Please design the front bumper of a round robot vacuum cleaner, 60,000 a year. Datum: robot centre on the floor, x forward.

It continues the shell's glossy outside: radius 160 mm at z 28.5, leaning in by 7.5°, a 13.5 mm round, then a rim rising at 5° to z 62 at radius 139.4. The shell's side walls end at x 23.8 at the bottom and 23.2 at the top.

It is carried by a sliding strip with four flat bosses, tops at z 51, on radius 149.5 at ±26° and ±56°. 2.2 mm screws come up through them and reach 4.9 mm further. The strip's outer edge is at radius 157, z 26.5 to 28.5. The whole moves back 4 mm. A blow from one side also swings it, by up to 1°, which takes the end on that side back 5.1 mm. Under the rim lies a fixed ledge, z 58, out to radius 142.5; inside radius 138.5 it steps up to z 59.5. Behind the rim at the front stands the start button, whose surround reaches x 136.5.

A dark infrared pane, 1.7 mm thick, is let in from x 48 right round the front, z 32.5 to 49 at its rear ends, widening evenly to z 31.3 to 50.1 at the nose. Its rear corners have radii of 2 mm below and 11 mm above.

It meets furniture at 0.24 m/s with 1.5 kg behind it.

The blow is small: ½ × 1.5 × 0.24² = 0.043 J. A 2.7 mm wall of ABS takes that, moulds with a gloss and matches the shell.

The rear ends stop at x 29.2 at the bottom and 29.8 at the top. That leaves at least 5.4 mm to the shell, so 1.4 mm remains when the bumper is pushed straight in. The swing sets this gap: the end that is hit goes back 5.1 mm, which leaves 0.3 mm. Ends 0.5 mm farther back would still clear the shell by 0.9 mm in a straight push, but at full swing they would lack 0.2 mm and could touch it. The rim ends at radius 142.6, so that fully in it stops just short of the ledge's step, and its underside clears the ledge by at least 0.5 mm. A shallow scallop interrupts the rim at the front.

Four posts, 5 mm across at their ends, hang from the rim down to z 51 and take the screws from below, so no fastening shows. Their holes are 6.5 mm deep for 4.9 mm of screw.

The pane sits in a rebate 1.4 mm deep, with a ledge 2.5 mm wide all round to bond it to; 1.3 mm of wall remains behind. Opening and rebate face forward, across the mould's draw, so a slide from the front forms both. Their edges open slightly toward the front to release it.

The model, in CadQuery:

```python
"""Bumper."""

import math
import cadquery as cq

SIDES = (1, -1)
DRAFT = 1
RIB_DRAFT = 0.5
BODY_R = 160
SPLIT_Z = 28.5
SEAM_R, SEAM_Z = 139.4, 62  # where the lid meets the rim
LEAN, SLOPE, SHOULDER_R = 7.5, 5, 13.5  # wall from upright, rim from level, and the round between them
BUMPER_END_X = 29.5  # at full swing, 0.3 remains to the shell
SKIRT_Z = 52
BUMPER_T = 2.7
BUMPER_Z = 26.5
BUMPER_TOP_R = 142.6
RELIEF_X, RELIEF_R = 104.5, 40  # scallop in the bumper, ahead of the button
WINDOW_X, WINDOW_Z = 48, (32.5, 49)
WINDOW_CORNERS = (2, 11)
PANE_SEAT = 1.4
SMALL_BOSS = 5
SMALL_PILOT = 1.8
FLAT_R = 131
BUMPER_POST_R, BUMPER_POST_ANGLES, BUMPER_POST_Z = 149.5, (26, 56), 51


def polar(r, angle, about=(0, 0)):
    return about[0] + r * math.cos(math.radians(angle)), about[1] + r * math.sin(math.radians(angle))


def both(*points):
    """Each point of the left side, and its twin on the right."""
    return [(x, side * y, *z) for x, y, *z in points for side in SIDES]


def post(d, z0, z1, angle=RIB_DRAFT):
    """A round boss or core pin, d across at its free end z1 and wider toward its root z0."""
    height = z0 - z1
    root_r = d / 2 + height * math.tan(math.radians(angle))
    return cq.Workplane(obj=cq.Solid.makeCone(d / 2, root_r, height, cq.Vector(0, 0, z1)))


def cored(d, mouth, end):
    """A cored hole for a screw or a shaft, d across at its mouth."""
    depth = end - mouth
    end_r = d / 2 - depth * math.tan(math.radians(RIB_DRAFT))
    return cq.Workplane(obj=cq.Solid.makeCone(d / 2, end_r, depth, cq.Vector(0, 0, mouth)))


def skin(inset=0, bottom=SPLIT_Z):
    """The body that shell and bumper share: a leaning wall, a round shoulder and a rim that rises to the lid."""
    lean, slope = math.radians(LEAN), math.radians(SLOPE)
    wall_foot = lambda z: BODY_R - (z - SPLIT_Z) * math.tan(lean) - inset / math.cos(lean)
    rim_height = lambda r: SEAM_Z - (r - SEAM_R) * math.tan(slope) - inset / math.cos(slope)
    corner_r = BODY_R
    for _ in range(8):
        corner_r = wall_foot(rim_height(corner_r))
    profile = (
        cq.Sketch()
        .polygon([
            (0, bottom),
            (wall_foot(bottom), bottom),
            (corner_r, rim_height(corner_r)),
            (FLAT_R, rim_height(FLAT_R)),
            (0, rim_height(FLAT_R)),
            (0, bottom),
        ])
        .vertices(">>X[-2]")
        .fillet(SHOULDER_R - inset)
        .reset()
    )
    return cq.Workplane("XZ").placeSketch(profile).revolve(360, (0, 0, 0), (0, 1, 0))


def window_outline(by=0):
    """The window as seen from the side; it opens a little toward the front, for the slide's draft."""
    x, front = WINDOW_X - by, BODY_R + 40
    low, high, flare = WINDOW_Z[0] - by, WINDOW_Z[1] + by, (front - x) * math.tan(math.radians(0.6))
    outline = (
        cq.Sketch()
        .polygon([(x, low), (front, low - flare), (front, high + flare), (x, high), (x, low)])
        .vertices(">>Y[-2]")
        .fillet(WINDOW_CORNERS[1] + by)
        .reset()
        .vertices(">>Y[1]")
        .fillet(max(WINDOW_CORNERS[0] + by, 0.5))
        .reset()
    )
    return cq.Workplane("XZ").placeSketch(outline).extrude(BODY_R + 5, both=True)


def behind_bumper():
    return (
        cq.Workplane("XY", origin=(BUMPER_END_X - 0.3 - BODY_R, 0, BUMPER_Z - 2))
        .rect(2 * BODY_R, 4 * BODY_R)
        .extrude(SEAM_Z + 20 - (BUMPER_Z - 2), taper=-DRAFT)
    )


BUMPER_POSTS = both(*[polar(BUMPER_POST_R, angle) for angle in BUMPER_POST_ANGLES])

opening_end = BUMPER_END_X + 0.4
opening = (
    cq.Sketch()
    .circle(BUMPER_TOP_R)
    .push([(RELIEF_X, 0)])
    .circle(RELIEF_R)
    .reset()
    .clean()
    .vertices(">Y or <Y")
    .fillet(15)
    .reset()
    .push([((opening_end - BODY_R) / 2, 0)])
    .rect(opening_end + BODY_R, 2 * BODY_R)
    .reset()
    .clean()
    .vertices(">>Y[-2] or >>Y[1]")
    .fillet(5)
    .reset()
    .circle(BUMPER_TOP_R + 5, mode="i")
)

bumper = (
    skin(0, BUMPER_Z)
    .cut(skin(BUMPER_T, BUMPER_Z - 1))
    .cut(behind_bumper())
    .cut(cq.Workplane("XY", origin=(0, 0, SKIRT_Z)).placeSketch(opening).extrude(SEAM_Z + 2 - SKIRT_Z))
)

# The rebate for the pane, and the opening inside it
bumper = bumper.cut(window_outline().cut(skin(PANE_SEAT, BUMPER_Z))).cut(window_outline(-2.5))

for x, y in BUMPER_POSTS:
    boss = post(SMALL_BOSS, SEAM_Z, BUMPER_POST_Z).translate((x, y, 0)).intersect(skin(1))
    pilot = cored(SMALL_PILOT + 0.05, BUMPER_POST_Z, BUMPER_POST_Z + 6.5).translate((x, y, 0))
    bumper = bumper.union(boss).cut(pilot)

result = bumper
```
